The upper rear half of a mobile robot's body is a wall that must slide off toward the tail. Datum: body centre, Y to the tail, heights from the floor. The outline runs through (±175, 460) with radius 150 and (±400, 360) with 4.5, and ends at Y 1. A sheet roof is welded on at 584.5 and carries the wall. The deck below is at 277; its 6 mm pins, 4 proud, stand at (±120, 442.25) and (±382.25, 52.5). In the tail face sit a 22 mm stop button at height 516 and two 80 mm fans of 64 m³/h at X ±70, height 370, on M4 at 71.5 pitch. An aerial with a 12 mm stud sits in the middle of each slanting cheek at 530. It sees knocks from trolleys indoors; 150 a year.

At 150 a year a wall this size belongs in sheet. I take 1.5 mm DC01, which bends, rolls and welds easily and shrugs off trolleys. The bare wall weighs about 5.8 kg, or 10 with its roof and fittings, so one person can draw it off. It is laser cut flat, then the two 150 mm corners are rolled and the sharp ones bent on the brake.

Since the roof carries the wall, the foot only has to be kept from swinging. Three tabs bend inward there, 0.8 mm above the deck. Their 7 mm holes are open toward the middle of the body, so they fork round the pins as the shell slides home and need no screws.

Each fan blows through seven slots of 60 x 5, too narrow for a finger. That is about 2,100 mm², but the fan lies flat on the wall, and its 35 mm hub, struts and frame cover about 750 of it. The other 1,350 mean 13 m/s at the fan's free flow. The real flow will be lower and has to be measured. The button gets its standard 22.3 hole, and the aerials 12.5.

The model, in FreeCAD:

```python
"""Rear shell, drawn turned half round about Z: its tail face, here called NOSE, looks to -Y."""

import math
import FreeCAD as App
import Part
from FreeCAD import Vector

CLEAR = {2.5: 2.9, 3: 3.4, 4: 4.5, 5: 5.5, 6: 6.6, 8: 9, 10: 11}  # ISO 273 medium
WIDTH, LENGTH = 800, 920
NOSE_X, SIDE_Y = 175, 360  # corners of the swept-back cheeks
NOSE_R, CORNER_R = 150, 4.5
SKIN = 1.5  # sheet; also the tabs' inner bend radius
SEAM = 2  # between the front and rear halves
DECK_Z, DECK_T = 267, 10
DECK_TOP = DECK_Z + DECK_T
SHELL_TOP = 586
SEAT_Z = SHELL_TOP - SKIN  # the roof's underside, where the wall ends
TAB_REACH, TAB_HOLE = 26, 17  # from the sheet's middle
TAB_PLAY = 0.8
TAB_HOLE_D = 7
STOP_Z = 516
STOP_HOLE = 22.3
AERIAL_Z = 530
AERIAL_STUD = (12, 14)
FAN_PITCH = 71.5
FAN_X = 70
FAN_Z = 370
VENT_SLOT, VENT_PITCH = (60, 5), 9


def corners_of(dx, dy, x=0, y=0):
    return [(x + i * dx / 2, y + j * dy / 2) for i, j in ((-1, -1), (1, -1), (1, 1), (-1, 1))]


def outline(points):
    """A closed face in XY through (x, y) or (x, y, corner radius)."""
    bends = []
    for k, (x, y, *rest) in enumerate(points):
        corner = Vector(x, y, 0)
        if not rest:
            bends.append([corner])
            continue
        radius = rest[0]
        before = (Vector(*points[k - 1][:2]) - corner).normalize()
        after = (Vector(*points[(k + 1) % len(points)][:2]) - corner).normalize()
        half = before.getAngle(after) / 2
        start = corner + before * (radius / math.tan(half))
        middle = corner + (before + after).normalize() * (radius / math.sin(half) - radius)
        end = corner + after * (radius / math.tan(half))
        bends.append([start, middle, end])
    edges = []
    for bend, following in zip(bends, bends[1:] + bends[:1]):
        if len(bend) == 3:
            edges.append(Part.Arc(*bend).toShape())
        edges.append(Part.makeLine(bend[-1], following[0]))
    return Part.Face(Part.Wire(edges))


def hole(face, x, y, d):
    """A cutter through the sheet behind a face."""
    return Part.makeCylinder(d / 2, 3 * SKIN, Vector(x, y, -2 * SKIN)).transformed(face.toMatrix())


def pocket(face, x, y, width, height, radius):
    """A rounded rectangular cutter through the sheet behind a face."""
    section = outline([(*p, radius) for p in corners_of(width, height, x, y)])
    section.translate(Vector(0, 0, -2 * SKIN))
    return section.extrude(Vector(0, 0, 3 * SKIN)).transformed(face.toMatrix())


def left_of(a, b):
    way = (Vector(*b[:2]) - Vector(*a[:2])).normalize()
    return Vector(-way.y, way.x, 0)


def inset(path, by):
    """A path of (x, y) and (x, y, bend radius), moved to its left."""
    moved = []
    for k, point in enumerate(path):
        before = left_of(*path[max(k - 1, 0):][:2])
        after = left_of(*path[min(k, len(path) - 2):][:2])
        at = Vector(*point[:2]) + (before + after) * (by / (1 + before.dot(after)))
        moved.append((at.x, at.y, *(r - math.copysign(1, before.cross(after).z) * by for r in point[2:])))
    return moved


def strip(middle, thickness):
    """The section of a bent sheet, from its middle line."""
    return outline(inset(middle, -thickness / 2) + inset(middle, thickness / 2)[::-1])


def facet(path, k):
    """The outer face of a band's k-th flat: x along it from midway between its corners, y the height above the floor."""
    a, b = Vector(*path[k][:2]), Vector(*path[k + 1][:2])
    turn = App.Rotation(b - a, Vector(0, 0, 1), left_of(path[k], path[k + 1]) * -1, "XZY")
    return App.Placement((a + b) * 0.5, turn)


def front_half(nose, side, nose_r):
    right = [(nose[0], -nose[1], nose_r), (side[0], -side[1], CORNER_R), (side[0], -SEAM / 2)]
    return [(-x, *rest) for x, *rest in right[::-1]] + right


PLAN = front_half((NOSE_X, LENGTH / 2), (WIDTH / 2, SIDE_Y), NOSE_R)
LEFT_SIDE, LEFT_CHEEK, NOSE, RIGHT_CHEEK, RIGHT_SIDE = range(5)
TABS = [(LEFT_SIDE, 280, (-128,)), (NOSE, 270, (-120, 120)), (RIGHT_SIDE, 280, (128,))]
NOSE_FACE = facet(PLAN, NOSE)

tab_z = DECK_TOP + TAB_PLAY
edge_z, middle_z = tab_z + 2 * SKIN, tab_z + SKIN / 2


def fork(x, y):
    """A cutter for a tab's screw slot, open to +Y."""
    r = TAB_HOLE_D / 2
    z = middle_z - SKIN
    arc = Part.Arc(Vector(x - r, y, z), Vector(x, y - r, z), Vector(x + r, y, z)).toShape()
    sides = Part.makePolygon([
        Vector(x + r, y, z),
        Vector(x + r, y + TAB_REACH, z),
        Vector(x - r, y + TAB_REACH, z),
        Vector(x - r, y, z),
    ])
    return Part.Face(Part.Wire([arc] + sides.Edges)).extrude(Vector(0, 0, 2 * SKIN))


# Wall
section = strip(inset(PLAN, SKIN / 2), SKIN)
section.translate(Vector(0, 0, edge_z))
wall = section.extrude(Vector(0, 0, SEAT_Z - edge_z))

# Tabs, bent inwards below the wall
tabs, cutters = [], []
for k, width, places in TABS:
    face = facet(PLAN, k)
    across = face * App.Placement(Vector(-width / 2, 0, -SKIN / 2), App.Rotation(Vector(0, 1, 0), 90))
    section = strip([(0, edge_z + 1), (0, middle_z, 1.5 * SKIN), (TAB_REACH, middle_z)], SKIN)
    tabs.append(section.extrude(Vector(0, 0, width)).transformed(across.toMatrix()))
    for along in places:
        spot = face.multVec(Vector(along, 0, -SKIN / 2 - TAB_HOLE))
        cutters.append(fork(spot.x, spot.y))

FAN_SCREWS = [spot for side in (-1, 1) for spot in corners_of(FAN_PITCH, FAN_PITCH, side * FAN_X, FAN_Z)]

cutters.append(hole(NOSE_FACE, 0, STOP_Z, STOP_HOLE))
for x, z in FAN_SCREWS:
    cutters.append(hole(NOSE_FACE, x, z, CLEAR[4]))
for cheek in (LEFT_CHEEK, RIGHT_CHEEK):
    cutters.append(hole(facet(PLAN, cheek), 0, AERIAL_Z, AERIAL_STUD[0] + 0.5))
for side in (-1, 1):
    for k in range(-3, 4):
        cutters.append(pocket(NOSE_FACE, side * FAN_X, FAN_Z + k * VENT_PITCH, *VENT_SLOT, 2))

shell = wall.fuse(tabs).removeSplitter()
result = shell.cut(cutters)
Part.show(result)
```
